- Links a frying basket to its grip, and folds into the basket for storage. 200,000 a year.
- Datum: the hinge axis at the basket's front, on the centreline.
- Hinge: two ears, 49 mm across their outsides, each with a 3.8 mm hole.
- Latch, 26 mm above the axis: pockets for a leg at x ±16, behind two lips with 27.5 mm between them. Squeezing the legs together must free them; they must lock again by themselves.
- Basket rim: up to 25 mm above the axis and 10.5 mm in front of it.
- Lid: 7 mm notches at x ±16. Between 53 and 72 mm above the axis, the legs must pass 14.5 to 27.5 mm in front of it.
- Grip: its mouth is 90 mm in front and 100 mm above, rising 6.5° outward. It clamps two legs 14 mm apart, over up to 86 mm.
- Load: 15 N, centred 110 mm behind the axis.
- Oil at 190 °C, dishwasher.

The legs have to be their own latch spring, so the part is one piece of 301 spring wire, CNC bent. The 3.8 mm holes take 3.5 mm wire.

The worst bending is at the grip's mouth, 200 mm from the load: 15 × 200 / 2 = 1,500 N mm a leg, over 4.2 mm³, gives 356 MPa. Soft 304 would stay bent; hard 301 doesn't.

From the hinge each leg rises at x = 16 through the latch, then slopes forward over the basket's rim. It stands upright again 18.5 mm in front of the axis, within the lid's notch, and turns to the grip with a 16 mm radius. There the legs close to 14 mm and join in a hairpin, which the grip can hold against pull.

To pass the lips, each leg moves in by 4 mm. The hinge ends therefore reach 9 mm beyond the ears, so they stay in them when the legs are squeezed. The other bends have a 7 mm radius, twice the wire.

The part in OpenSCAD (millimetres):

```openscad
// Handle wire, from the middle of the basket's underside; the hinge axis is at y = -109.5, z = 55, and the front is towards -Y.

$fn = 96;

BASKET_L = 234;
BASKET_H = 80;
HINGE_IN = 7.5;
HINGE_Z = 55;
HINGE_W = 49;
STUB = 9;
HINGE_Y = -BASKET_L / 2 + HINGE_IN;
WIRE = 3.5;
WIRE_R = 7;
LEG_X = 16;
NECK_X = 7;
KNEE_Y = -128;
KNEE_Z = 147;
KNEE_R = 16;
RAKE = 6.5;
NECK_L = 72;
HAIRPIN = 84;

function unit(v) = v / norm(v);

// A point of the raked grip plane, with y measured from the end of the neck.
function grip(x, y) = [x, KNEE_Y + (y - NECK_L) * cos(RAKE), KNEE_Z - (y - NECK_L) * sin(RAKE)];

// One rounded corner, as a list of [point, direction].
function bend(before, corner, after, radius) =
    let (
        u = unit(before - corner),
        v = unit(after - corner),
        half_angle = acos(u * v) / 2,
        setback = radius / tan(half_angle),
        centre = corner + unit(u + v) * radius / sin(half_angle),
        out = unit(corner + u * setback - centre),
        turn = 180 - 2 * half_angle,
        steps = ceil($fn * turn / 360)
    )
    [for (k = [0 : steps])
        let (a = turn * k / steps)
        [centre + radius * (out * cos(a) - u * sin(a)), -u * cos(a) - out * sin(a)]];

// The middle line of a bent wire whose left half mirrors the right; a point's fourth number is its own radius.
function route(r, half) =
    let (
        right = [for (p = half) [p[0], p[1], p[2], len(p) > 3 ? p[3] : r]],
        left = [for (i = [len(right) - 1 : -1 : 0]) let (p = right[i]) [-p[0], p[1], p[2], p[3]]],
        points = concat(right, left),
        corners = [for (p = points) [p[0], p[1], p[2]]],
        last = len(corners) - 1,
        stations = concat(
            [[corners[0], unit(corners[1] - corners[0])]],
            [for (i = [1 : last - 1])
                each bend(corners[i - 1], corners[i], corners[i + 1], points[i][3])],
            [[corners[last], unit(corners[last] - corners[last - 1])]]
        )
    )
    // the hairpin's two bends meet with no straight between them
    [for (i = [0 : len(stations) - 1])
        if (i == 0 || norm(stations[i][0] - stations[max(i - 1, 0)][0]) > 1e-6) stations[i]];

function handle_path() =
    let (jog = BASKET_H + 8)
    route(WIRE_R, [
        [HINGE_W / 2 + STUB, HINGE_Y, HINGE_Z],
        [LEG_X, HINGE_Y, HINGE_Z],
        [LEG_X, HINGE_Y, jog],
        [LEG_X, KNEE_Y, jog + HINGE_Y - KNEE_Y],
        [LEG_X, KNEE_Y, KNEE_Z, KNEE_R],
        grip(LEG_X, NECK_L - 26),
        grip(NECK_X, 8),
        grip(NECK_X, -HAIRPIN)
    ]);

// Turns the normal n along with the path, from direction t0 to t1, without twist.
function carry(n, t0, t1) = unit(n - (t0 + t1) * (n * t1) / (1 + t0 * t1));

// A round wire along a path that starts level.
module sweep_wire(d, path) {
    sides = $fn;
    count = len(path);
    normals = [for (i = 0, n = [0, 0, 1];
                    i < count;
                    i = i + 1, n = i < count ? carry(n, path[i - 1][1], path[i][1]) : n) n];

    skin = [for (i = [0 : count - 1])
        let (n = normals[i], b = cross(path[i][1], n))
        for (j = [0 : sides - 1])
            let (a = 360 * j / sides)
            path[i][0] + d / 2 * (n * cos(a) + b * sin(a))];

    walls = [for (i = [0 : count - 2], j = [0 : sides - 1])
        let (
            k = (j + 1) % sides,
            p = i * sides,
            q = p + sides
        )
        each [[p + j, q + j, q + k], [p + j, q + k, p + k]]];

    ends = [
        [for (j = [0 : sides - 1]) j],
        [for (j = [sides - 1 : -1 : 0]) (count - 1) * sides + j]
    ];

    polyhedron(points = skin, faces = concat(walls, ends), convexity = 10);
}

d = WIRE;
path = handle_path();

sweep_wire(d, path);
```
